If a robot's waist loses its zero at teaching speed, something has to halt the turret before the cables tear. That's this piece, and we need 3,000 a year.

It stands on the base's deck, centred 174 mm from the waist axis. The deck has a pocket there, 14 deep, 54 along the radius and 64.1 across it, with four M8 threads in its floor, 22 apart along the radius and 42 across. A lug 22 wide hangs from the turret to 3 mm above the deck, between radii 149 and 173. It must be met 9° before it reaches the centreline, from both sides. Rubber pads, 16 high, 24 long and 4 thick, get bonded on where it lands, centred at radius 164. The turret's underside passes 20 mm above the deck.

Take the waist drive's full 1,500 N m as the load.

At the pads' radius the drive pushes with 1,500 / 0.164 = 9.1 kN. I don't want screws to carry that in shear, so the piece is a tee whose foot fills the pocket crosswise: 64 wide in 64.1. The pocket's wall takes the push and the screws only hold the foot down.

The upright is 18 thick and 44 long and ends 17 above the deck, 3 mm clear of the turret. With a pad on each flank it is 26 across, which meets the lug at the asked angle. The push lands about 10 mm above the foot, and at the upright's inner end, so I count only the 24 mm behind the pad: the root sees 9,100 × 10 / (24 × 18² / 6) = 70 MPa, still easy for C45.

It's sawn from bright flat bar, milled to the tee and blackened. Four counterbores, 14 across, sink the M8 heads beside the upright and leave 5.5 mm of steel under them.

The model, in build123d:

```python
"""Stop block. The origin is the middle of the foot's underside, on the pocket's floor, 14 below the deck; x runs along the radius."""

import math
from build123d import *

HERE = Location()
CLEAR = {3: 3.4, 4: 4.5, 5: 5.5, 6: 6.6, 8: 9, 10: 11, 16: 18}
HEAD = {3: (5.5, 2.5), 4: (7, 3), 5: (8.5, 4), 6: (10, 5), 8: (13, 6), 10: (16, 8), 16: (24, 14)}  # ISO 4762: head, key
DRILL_POINT = 140


def grid(size, x=0, y=0):
    """The four corners of a hole pattern."""
    return [(x + i * size[0] / 2, y + j * size[1] / 2) for i in (-1, 1) for j in (-1, 1)]


STOP_SIZE = (44, 64, 31)
STOP_SINK = 14
STOP_HEAD = 18
STOP_SCREWS = grid((22, 42))


def spots(at, points, z=0):
    return [at * Pos(x, y, z) for x, y in points]


def turn(profile, at=HERE, mode=Mode.ADD, arc=360):
    """Revolves a profile of (r, z) or (r, z, corner radius) about the z axis of a place."""
    with BuildSketch(Plane(at * Plane.XZ.location)) as half:
        Polygon(*(p[:2] for p in profile), align=None)
        for r, z, radius in (p for p in profile if len(p) == 3):
            fillet(half.vertices().sort_by_distance((r, z, 0))[0], radius)
    revolve(half.sketch, Plane(at).location.z_axis, arc, mode=mode)


def block(x0, x1, y0, y1, z0, z1, at=HERE, mode=Mode.ADD, radius=0):
    with BuildSketch(Plane(at * Pos((x0 + x1) / 2, (y0 + y1) / 2, z0))) as plan:
        RectangleRounded(x1 - x0, y1 - y0, radius) if radius else Rectangle(x1 - x0, y1 - y0)
    extrude(plan.sketch, z1 - z0, mode=mode)


def drilled(places, d, depth, counterbore=None, above=0.0):
    """Holes down from each place; a counterbore is (diameter, depth)."""
    mouth = [(counterbore[0] / 2, above), (counterbore[0] / 2, -counterbore[1]), (d / 2, -counterbore[1])] if counterbore else [(d / 2, above)]
    with BuildPart() as drill:
        turn([(0, above), *mouth, (d / 2, -depth), (0, -depth - point(d))])
    with Locations(*places):
        add(drill.part, mode=Mode.SUBTRACT)


def point(d):
    return d / 2 / math.tan(math.radians(DRILL_POINT / 2))


STOP_GRIP = 5.5

with BuildPart() as stop:
    block(-STOP_SIZE[0] / 2, STOP_SIZE[0] / 2, -STOP_SIZE[1] / 2, STOP_SIZE[1] / 2, 0, STOP_SINK)
    block(-STOP_SIZE[0] / 2, STOP_SIZE[0] / 2, -STOP_HEAD / 2, STOP_HEAD / 2, STOP_SINK, STOP_SIZE[2])
    drilled(spots(HERE, STOP_SCREWS, STOP_SINK), CLEAR[8], STOP_SINK + 1, (HEAD[8][0] + 1, STOP_SINK - STOP_GRIP))

result = stop.part
```
